- Job: guides four valve spools and leads oil between pump, tank and eight work ports. 80 L/min, 250 bar; outdoors; 2,000 a year.
- Spools: 16 mm, 38 mm apart, moving 3 mm each way. Lands, from the bore's middle: -39 to -26.5 (port A), -12.5 to 0 (port B), 9 to 21.9 and 30.1 to 44 (bypass).
- Timing: feed opens at 1 mm, tank at 1.5 mm, bypass shuts at 2.6 mm.
- Both ends: an 18 mm washer rests 51 mm out, a 20 mm washer 54 mm out. Solenoid flanges seat 57 mm out on a 24 x 2 O-ring, with M6 screws at (12, 16) and (-12, -16) from the bore.
- Relief cartridge: M22 x 1.5, 18 mm nose; its check poppet needs a 15 mm seat 50 mm deep.
- Ports: G1/2 upward; G3/4 pump and tank, above and at the ends; G3/4 carry-over for the bypass, beside the tank port at the outlet end, with a 16 mm seat for its sleeve.
- Mounting: two M8 bolts, 190 mm apart.

The oil must cross four bores and zigzag past each spool, which drilling could do only with many plugs. So the body is sand cast in GJL-300 with cored galleries.

Eight chambers at 13 mm pitch, 7 mm wide, leave 6 mm walls. Across a 16 mm high gallery, a clamped strip sees 25 x 16² / (2 x 6²) = 89 N/mm², against a strength of 300.

Cast edges cannot time a spool. Recesses 19 mm across and 10 mm wide are machined into the 16 mm bores instead. The one for A runs from -37.5 to -27.5, which gives the 1.5 and 1 mm laps.

Stepped counterbores, 18.5 mm wide to 6 mm deep and 20.5 mm to 3 mm, seat the two washers. Two bridges above the galleries join the tank chambers at both spool ends. They are skewed 3.5° to pass the flange screws.

Outside walls have 1.5° draft, and machined faces 2 mm of stock. Webs tie the port bosses together.

CAD program (build123d, mm):

```python
"""Body."""

from functools import cache
from math import copysign, cos, radians, tan
from build123d import *

PITCH = 38
SPOOL_Y = [PITCH * (i - 1.5) for i in range(4)]
AXIS_Z = 30  # height of all level bores, and the parting of the casting
FACE_X = 57  # the two solenoid faces
BELLY_Z, DECK_Z, PORT_Z = 6, 53, 68
NEAR_Y, FAR_Y, FAR_CORNER = -80, 109, 18
DRAFT, STOCK, BLEND = 1.5, 2, 2
LEAN = tan(radians(DRAFT))
PORT_X = (-PITCH, 0)  # rows A and B
WORK_PORTS = [(x, y) for x in PORT_X for y in SPOOL_Y]
WORK_BOSS_D, MAIN_BOSS_D, WEB_R, WEB_DROP = 35, 37, 6, 1.5
SIDE_BOSS_D, SIDE_BOSS_L = 37, 26
P_TOP, T_TOP = (11, -93), (-14, 97)
END_Y = (-113, 118)
P_SIDE, T_SIDE, N_SIDE = (P_TOP[0], END_Y[0]), (-20, END_Y[1]), (24, END_Y[1])  # N: carry-over port
RELIEF_Y, RELIEF_BOSS_D = -91, 35
EAR_Y, EAR_Z = -104, (12, 39)
BOLTS, BOLT_D = [(47, -93), (47, 97)], 9  # for M8
FEET, FOOT_D, FOOT_TOP, RAMP_L = [*BOLTS, (-43, -83), (-43, 83)], 15, 14, 26
G12 = dict(d=20.955, drill=19, thread=17.25, deep=20)  # ISO 228 G1/2, 14.5 of full thread: A and B
G34 = dict(d=26.441, drill=24.5, thread=19.25, deep=22)  # ISO 228 G3/4, 16.5 of full thread: P, T and N
GALLERY_PITCH, GALLERY_W, GALLERY_H, CHAMBER_D = 13, 7, 16, 26
T1, A, FEED, B, T2, N1, N2, T3 = (GALLERY_PITCH * (i - 3.5) for i in range(8))
BORE_D, RECESS_D, RECESS_W = 16, 19, 10  # recesses carry the machined metering edges
POCKET_D, POCKET_DEEP, LEDGE_D, LEDGE_DEEP = 18.5, 6, 20.5, 3  # seats of the spring washer and the kick-off washer
FACE_SEAL, FACE_SEAL_DEEP = (24, 2), 1.5  # O-ring under each flange
POCKET = [(FACE_SEAL[0] + 2 * FACE_SEAL[1], FACE_SEAL_DEEP), (LEDGE_D, LEDGE_DEEP), (POCKET_D, POCKET_DEEP)]
INLET_Y, OUTLET_Y, LINK_Y, RISER_Z, CORED_PORT_D = (-93, -81), (84, 96), (-75, -70), 51, 21
BRIDGE_Y, BRIDGE_Z, BRIDGE_W, BRIDGE_SKEW = (-PITCH, PITCH), (42, 48), 7, 3.5  # skewed, to pass the flange screws
SLEEVE_D, SLEEVE_Y = 16, 76  # bypass exit, the seat for a carry-over sleeve
SCREW_AT = [(12, 16), (-12, -16)]
SCREW_D = 6
SCREW_TAP = 9.5
SCREW_DRILL = 11
RELIEF_THREAD = 22
RELIEF_NOSE_D = 18
RELIEF_SEAL, SEAL_GAP, SEAL_W = (20, 2), 1.6, 2.65  # 2 mm cords are squeezed to SEAL_GAP
LEAD_W, LEAD_L = 0.5, 0.85  # 30 degree lead-in for O-rings
RELIEF_TANK, RELIEF_FEED = (11, 18), (26, 48)
RELIEF_SEAL_D = RELIEF_SEAL[0] + 2 * SEAL_GAP
RELIEF_MOUTHS = [(RELIEF_SEAL_D, 0), (RELIEF_NOSE_D, RELIEF_TANK[1])]
CHECK_SEAT, CHECK_SEAT_D = 50, 15
LOW = (Align.CENTER, Align.CENTER, Align.MIN)
CUT = Mode.SUBTRACT


def turned(outline, mode=Mode.ADD):
    """Revolves an outline of (diameter, z) about Z."""
    points = [(0, outline[0][1]), *((d / 2, z) for d, z in outline), (0, outline[-1][1])]
    with BuildSketch(Plane.XZ) as half:
        Polygon(*dict.fromkeys(points), align=None)
    revolve(half.sketch, Axis.Z, mode=mode)


def rod(d, start, end, plane=Plane.XY, mode=Mode.ADD):
    with Locations(plane.offset(min(start, end))):
        Cylinder(d / 2, abs(end - start), align=LOW, mode=mode)


def block(x, y, z, radius=0, mode=Mode.ADD):
    """A box between pairs of coordinates."""
    with BuildPart(mode=Mode.PRIVATE) as box:
        with Locations((sum(x) / 2, sum(y) / 2, sum(z) / 2)):
            Box(*(abs(b - a) for a, b in (x, y, z)))
        if radius:
            fillet(box.edges(), radius)
    add(box.part, mode=mode)


def lead_in(d, mouth, way, mode=CUT):
    """Chamfers the mouth of a bore that runs from it along Z, up (1) or down (-1)."""
    turned([(d + 2 * LEAD_W, mouth), (d, mouth + way * LEAD_L)], mode)


def outward(side, y):
    """The frame of a bore in the solenoid face on that side: Z out of the body, Y up."""
    return Plane((side * FACE_X, y, AXIS_Z), (0, side, 0), (side, 0, 0))


def sideways(port):
    side = 1 if port[1] > 0 else -1
    return Plane((*port, AXIS_Z), (-side, 0, 0), (0, side, 0))


def upward(port):
    return Plane.XY.shift_origin((*port, 0)).offset(PORT_Z)


def along_bore(y):
    return Plane.YZ.shift_origin((0, y, AXIS_Z))


STATIONS = [(side, y) for side in (-1, 1) for y in SPOOL_Y]
RELIEF_FACE = outward(-1, RELIEF_Y)
MAIN_PORTS = [upward(P_TOP), upward(T_TOP), sideways(N_SIDE), sideways(P_SIDE), sideways(T_SIDE)]


def drafted(x, y, z):
    """A block that leans in from the parting, upward and downward."""
    with BuildPart(mode=Mode.PRIVATE) as part:
        with BuildSketch(Plane.XY.offset(AXIS_Z)) as plan:
            with Locations((sum(x) / 2, sum(y) / 2)):
                Rectangle(x[1] - x[0], y[1] - y[0])
        for height in z:
            extrude(plan.sketch, height - AXIS_Z, taper=DRAFT)
    return part.part


def drafted_section(y, z):
    down, up = (AXIS_Z - z[0]) * LEAN, (z[1] - AXIS_Z) * LEAN
    Polygon((y[0], AXIS_Z), (y[0] + down, z[0]), (y[1] - down, z[0]), (y[1], AXIS_Z), (y[1] - up, z[1]), (y[0] + up, z[1]), align=None)


def port_bosses():
    """The ten upright bosses, tied together by webs and blended into the deck."""
    rise = PORT_Z - WEB_DROP - AXIS_Z
    with BuildPart(mode=Mode.PRIVATE) as part:
        with BuildSketch(Plane.XY.offset(AXIS_Z)) as plan:
            for ports, d in ((WORK_PORTS, WORK_BOSS_D), ([P_TOP, T_TOP], MAIN_BOSS_D)):
                with Locations(ports):
                    Circle(d / 2 + rise * LEAN + WEB_R)
            offset(amount=-WEB_R)
        outline = plan.sketch.face()
        extrude(Face(outline.outer_wire()), rise, (0, 0, 1), taper=DRAFT)
        for hollow in outline.inner_wires():
            extrude(Pos(0, 0, rise) * Face(hollow), rise, (0, 0, -1), taper=DRAFT, mode=CUT)
        block((-200, 200), (-200, 200), (AXIS_Z, DECK_Z))
        fillet(part.edges().filter_by_position(Axis.Z, DECK_Z - 1, DECK_Z + 1).filter_by(GeomType.LINE, reverse=True), BLEND)
        with BuildPart(mode=Mode.INTERSECT):
            add(drafted((-200, 200), (NEAR_Y + BLEND, FAR_Y - BLEND), [PORT_Z]))
            extrude(Face(outline.outer_wire()), rise, (0, 0, 1), taper=DRAFT)
        for ports, d in ((WORK_PORTS, WORK_BOSS_D), ([P_TOP, T_TOP], MAIN_BOSS_D)):
            with Locations([(*port, PORT_Z - WEB_DROP) for port in ports]):
                Cone(d / 2, d / 2 - 0.4, WEB_DROP + STOCK, align=LOW)
    return part.part


@cache
def casting():
    """The outside of the body as cast, with stock on the faces that are machined."""
    with BuildPart() as part:
        for side in (-1, 1):  # the block, with the relief boss to one side of the inlet and the bolting ear to the other
            with BuildSketch(Plane.YZ.offset(P_TOP[0])) as section:
                drafted_section((NEAR_Y, FAR_Y), (BELLY_Z, DECK_Z))
                if side < 0:
                    with Locations((RELIEF_Y + PITCH / 2, AXIS_Z)):
                        SlotCenterToCenter(PITCH, RELIEF_BOSS_D)
                else:
                    drafted_section((EAR_Y, 0), EAR_Z)
                fillet([v for v in section.vertices() if abs(v.Y - AXIS_Z) > 1 and v.X != RELIEF_Y], BLEND)
            extrude(amount=side * 2 * FACE_X)
        add(port_bosses())
        # A gusset behind the inlet's boss covers the pump's gallery
        add(drafted((P_TOP[0], P_TOP[0] + MAIN_BOSS_D / 2), (P_TOP[1], NEAR_Y + 2 * BLEND), [DECK_Z]))
        add(Pos(FAR_CORNER - FACE_X, FAR_Y) * Rot(0, 0, 45) * drafted((-400, 400), (-400, 0), (0, PORT_Z + 2 * STOCK)), mode=Mode.INTERSECT)
        for port in (P_SIDE, T_SIDE, N_SIDE):
            with BuildSketch(sideways(port).offset(2 * STOCK)) as pad:
                Circle(r := SIDE_BOSS_D / 2)
                if port == P_SIDE:  # it runs up into the upright boss
                    Polygon((0, 0), (r / 2, r * cos(radians(30))), (0, r / cos(radians(30))), (-r / 2, r * cos(radians(30))), align=None)
                    fillet(pad.vertices().sort_by(Axis.Y)[-1], 4)
            extrude(amount=-SIDE_BOSS_L)
        for x, y in FEET:  # the two plain feet ramp up to the belly
            ramp = 0 if (x, y) in BOLTS else RAMP_L
            with BuildSketch(Plane((x, y, -STOCK))):
                Circle(FOOT_D / 2)
            with BuildSketch(Plane((x, y - copysign(ramp / 2, y), FOOT_TOP))):
                Ellipse(FOOT_D / 2 + 1 + ramp / 8, FOOT_D / 2 + 1 + ramp / 2)
            loft(ruled=True)
        add(drafted((-FACE_X - STOCK, FACE_X + STOCK), (END_Y[0] - STOCK, END_Y[1] + STOCK), (-STOCK, PORT_Z + STOCK)), mode=Mode.INTERSECT)
    return part.part


def across(x):
    return x - GALLERY_W / 2, x + GALLERY_W / 2


@cache
def galleries():
    """The oil passages, as the sand core leaves them."""
    band, first, last = (AXIS_Z - GALLERY_H / 2, AXIS_Z + GALLERY_H / 2), SPOOL_Y[0], SPOOL_Y[-1]
    runs = [(T1, LINK_Y[0], OUTLET_Y[0] + 7), (T2, first, OUTLET_Y[1]), (T3, *SPOOL_Y[:2]), (T3, *SPOOL_Y[2:]), (FEED, RELIEF_Y, last),
            (N1, INLET_Y[0], first), (N2, first, SPOOL_Y[1]), (N1, SPOOL_Y[1], SPOOL_Y[2]), (N2, SPOOL_Y[2], last), (N1, last, SLEEVE_Y + 3)]
    with BuildPart() as section:  # round one spool, with the risers to its ports
        rod(BORE_D - 2 * STOCK, -FACE_X, FACE_X, along_bore(0))
        for x in (T1, A, FEED, B, T2, N1, N2, T3):
            rod(CHAMBER_D, *across(x), along_bore(0))
        fillet(section.edges().filter_by(lambda e: e.geom_type == GeomType.CIRCLE and e.radius > BORE_D / 2), BLEND)
        for x in (A, B):
            block(across(x), (-GALLERY_H / 2, GALLERY_H / 2), (AXIS_Z, RISER_Z), BLEND)
    with BuildPart() as links:
        for x, start, end in runs:
            block(across(x), (start, end), band, BLEND)
        for y in BRIDGE_Y:  # the piers of the bridges
            for x in (T1, T3):
                middle = y + x * tan(radians(BRIDGE_SKEW))
                block((x - 3, x + 3), (middle - BRIDGE_W / 2, middle + BRIDGE_W / 2), (AXIS_Z, BRIDGE_Z[1] + 1), BLEND)
        block((T1 + 0.5, N2 + 5), OUTLET_Y, (AXIS_Z - 10, AXIS_Z + 10), BLEND)
        for port, y in ((P_TOP, INLET_Y), (T_TOP, OUTLET_Y)):
            block((port[0] - 7, port[0] + 7), y, (AXIS_Z, RISER_Z - 1), BLEND)
        for port, y in ((P_SIDE, INLET_Y[1] + 1), (T_SIDE, OUTLET_Y[0] + 2), (N_SIDE, OUTLET_Y[0] + 2)):
            rod(CORED_PORT_D, abs(y) - abs(port[1]), 0, sideways(port))
        # Relief cavity, and its way to tank
        rod(RELIEF_NOSE_D - 2 * STOCK, -RELIEF_FEED[0], 0, RELIEF_FACE)
        rod(RELIEF_THREAD + 2, -RELIEF_TANK[1], -RELIEF_TANK[0], RELIEF_FACE)
        rod(RELIEF_NOSE_D + 2 * STOCK, -RELIEF_FEED[1], -RELIEF_FEED[0], RELIEF_FACE)
        block((RELIEF_TANK[0] - FACE_X, RELIEF_TANK[1] - FACE_X), (RELIEF_Y, LINK_Y[1]), band, BLEND)
    with BuildPart() as part:
        add([links.part, *(Pos(0, y) * section.part for y in SPOOL_Y)])
    return part.part


@cache
def bridges():
    """They cross above the other galleries."""
    with BuildPart() as part:
        block((T1 - 2, T3 + 2), (0.5 - BRIDGE_W / 2, BRIDGE_W / 2 - 0.5), BRIDGE_Z, BLEND)
    return [Pos(0, y) * Rot(0, 0, BRIDGE_SKEW) * part.part for y in BRIDGE_Y]


def stepped_hole(*steps):
    """The room of a hole below Z = 0, from (diameter, depth) steps, the widest first."""
    tops = [0, *(deep for _, deep in steps)]
    with BuildPart(mode=Mode.PRIVATE) as hole:
        turned([(d, -z) for (d, deep), top in zip(steps, tops) for z in (top, deep)])
    return hole.part


@cache
def make_body():
    work, main = (stepped_hole((g["d"], g["thread"]), (g["drill"], g["deep"])) for g in (G12, G34))
    pocket = stepped_hole(*POCKET)
    tapped = stepped_hole((SCREW_D, SCREW_TAP), (SCREW_D - 1, SCREW_DRILL))
    with BuildPart() as cavity:
        add(stepped_hole((RELIEF_SEAL_D, SEAL_W), (RELIEF_THREAD, RELIEF_TANK[0] + 1), (RELIEF_NOSE_D, CHECK_SEAT), (CHECK_SEAT_D, FACE_X + P_TOP[0] - 4)))
        for d, deep in RELIEF_MOUTHS:
            lead_in(d, -deep, -1, Mode.ADD)
    with BuildPart() as bore:
        rod(BORE_D, -FACE_X, FACE_X, along_bore(0))
        for x in (A, B, N1, N2):
            rod(RECESS_D, x - RECESS_W / 2, x + RECESS_W / 2, along_bore(0))
        add([outward(side, 0).location * pocket for side in (-1, 1)])
    with BuildPart() as part:
        add(casting())
        block((-FACE_X, FACE_X), END_Y, (0, PORT_Z), mode=Mode.INTERSECT)
        add(galleries() + bridges(), mode=CUT)
        add([*(upward(port).location * work for port in WORK_PORTS), *(face.location * main for face in MAIN_PORTS),
             *(Pos(0, y) * bore.part for y in SPOOL_Y), *each(tapped, 0, [Pos(*at) for at in SCREW_AT]),
             *(upward(bolt).location * stepped_hole((BOLT_D, PORT_Z)) for bolt in BOLTS)], mode=CUT)
        add([RELIEF_FACE.location * cavity.part, sideways(N_SIDE).location * stepped_hole((SLEEVE_D, N_SIDE[1] - SLEEVE_Y))], mode=CUT)
    return part.part


def each(piece, out=0, places=(Pos(),)):
    """Copies of a piece at all eight solenoids, so far out from the face."""
    return [outward(*station).offset(out).location * at * piece for station in STATIONS for at in places]


result = make_body()
```
